An air gripper gets extra closing force from a ring-shaped piston that slides on the main rod and pushes both finger heels forward. Please design that piston; 3,000 a year.

Datum: the plane where it touches the heel rollers, at its rearmost position. From there it moves 1.4 mm forward. The rollers, 3.6 mm long, touch it 11.1 to 12.6 mm either side of the axis, in a slot 8 mm wide whose floor is 3.2 behind the datum. The 16 mm cylinder ends 4.5 behind it and widens to a 17 mm bore, which runs on through the middle of the slot to the front. A rubber stop on the main piston waits 12 behind.

The rod is 7.42 mm, and slides and seals in this piece with a 7.1 × 1.6 O-ring. To the cylinder it needs a 13.2 × 1.5 O-ring and a split guide ring, 16 × 14.4 × 1.5. Proof pressure is 0.7 MPa, which puts 55 N on each roller. Low friction matters, since it must work at 0.1 MPa.

The round end has to seal, and the front has to reach the rollers through a narrow slot. So it is turned from 7075 bar with a wide flange, and the flange is then milled to a crosshead 27 mm long and 7.8 wide. In the 8 mm slot the crosshead also keeps the piston from turning.

The wings end 0.9 mm beyond the outermost contact. They are 3 mm thick, which leaves 0.2 to the slot's floor, so the rubber stop works first. At the edge of the 12.5 mm boss the stress is 55 × 6.4 / 11.7, about 30 MPa. Fillets of 3.5 mm blend wings and boss.

The seal grooves squeeze both sizes of O-ring by 10%, to keep friction low. The guide ring carries the piston, whose 15.8 mm skirt stays off the cylinder. The rod runs directly in a 7.5 mm bore. Hard anodising protects that bore and the faces under the rollers.

The part in FreeCAD (millimetres):

```python
"""Second piston. Z runs forward from its rear face, and X along the wings; the brief's datum, the face under the rollers, is at z = 12."""

import math
import FreeCAD as App
import Part
from FreeCAD import Vector

COATED = 0.08  # play of the rod in its bore, before the bore is hard anodised
BORE = 16  # the cylinder
SEAL_ROOT_D, SEAL_GROOVE_W = 13.3, 2
ROD_BORE = 7.5
ROD_D = ROD_BORE - COATED
ROD_CHAMFER = 0.3
PISTON_D = 15.8
WEAR_GROOVE_W = 1.6
WEAR_ROOT_D = 14.4
SECOND_L = 12
SECOND_SEAL_AT, SECOND_WEAR_AT = 1.2, 3.8
SECOND_SKIRT_L, SECOND_NECK_D = 6, 12.5
ROD_SEAL_AT, ROD_SEAL_GROOVE_D, ROD_SEAL_GROOVE_W = 4.4, 10.3, 2.15
CROSSHEAD_L, CROSSHEAD_W, CROSSHEAD_T = 27, 7.8, 3
WING_FILLET = 3.5

Z_AXIS = Vector(0, 0, 1)


def half_section(*corners):
    """A face of (diameter, z) corners, to be revolved about Z."""
    points = [Vector(0, d / 2, z) for d, z in corners]
    return Part.Face(Part.makePolygon(points + points[:1]))


def groove(root_d, outer_d, at, width):
    """The section of a square groove."""
    return half_section((root_d, at), (outer_d, at), (outer_d, at + width), (root_d, at + width))


def crosshead_outline():
    r = SECOND_NECK_D / 2
    x, y = CROSSHEAD_L / 2 + 1, CROSSHEAD_W / 2
    # Each fillet touches the side of a wing and the round boss
    centre_y = y + WING_FILLET
    centre = Vector(math.sqrt((r + WING_FILLET) ** 2 - centre_y ** 2), centre_y, 0)
    on_wing = Vector(centre.x, y, 0)
    on_boss = centre * (r / (r + WING_FILLET))
    middle = centre + ((on_wing + on_boss) * 0.5 - centre).normalize() * WING_FILLET

    def opposite(p):
        return Vector(-p.x, p.y, 0)

    half = [
        Part.LineSegment(Vector(x, y, 0), on_wing).toShape(),
        Part.Arc(on_wing, middle, on_boss).toShape(),
        Part.Arc(on_boss, Vector(0, r, 0), opposite(on_boss)).toShape(),
        Part.Arc(opposite(on_boss), opposite(middle), opposite(on_wing)).toShape(),
        Part.LineSegment(opposite(on_wing), Vector(-x, y, 0)).toShape(),
        Part.LineSegment(Vector(-x, y, 0), Vector(-x, -y, 0)).toShape(),
    ]
    other_half = [e.rotated(Vector(0, 0, 0), Z_AXIS, 180) for e in half]
    return Part.Face(Part.Wire(half + other_half))


head_at = SECOND_L - CROSSHEAD_T
section = half_section(
    (ROD_BORE + 2 * ROD_CHAMFER, 0), (PISTON_D - 2 * ROD_CHAMFER, 0), (PISTON_D, ROD_CHAMFER), (PISTON_D, SECOND_SKIRT_L),
    (SECOND_NECK_D, SECOND_SKIRT_L), (SECOND_NECK_D, head_at), (CROSSHEAD_L, head_at), (CROSSHEAD_L, SECOND_L),
    (ROD_BORE, SECOND_L), (ROD_BORE, ROD_CHAMFER))
grooves = [groove(SEAL_ROOT_D, BORE, SECOND_SEAL_AT, SEAL_GROOVE_W),
           groove(WEAR_ROOT_D, BORE, SECOND_WEAR_AT, WEAR_GROOVE_W),
           groove(ROD_D, ROD_SEAL_GROOVE_D, ROD_SEAL_AT, ROD_SEAL_GROOVE_W)]
piston = section.revolve(Vector(0, 0, 0), Z_AXIS, 360)
for cut in grooves:
    piston = piston.cut(cut.revolve(Vector(0, 0, 0), Z_AXIS, 360))

# The crosshead keeps a round boss, and two wings that run in the body's slot
crosshead = crosshead_outline().extrude(Vector(0, 0, CROSSHEAD_T))
crosshead.translate(Vector(0, 0, head_at))
waste = Part.makeCylinder(CROSSHEAD_L, CROSSHEAD_T, Vector(0, 0, head_at)).cut(crosshead)
piston = piston.cut(waste)

result = piston
Part.show(result)
```
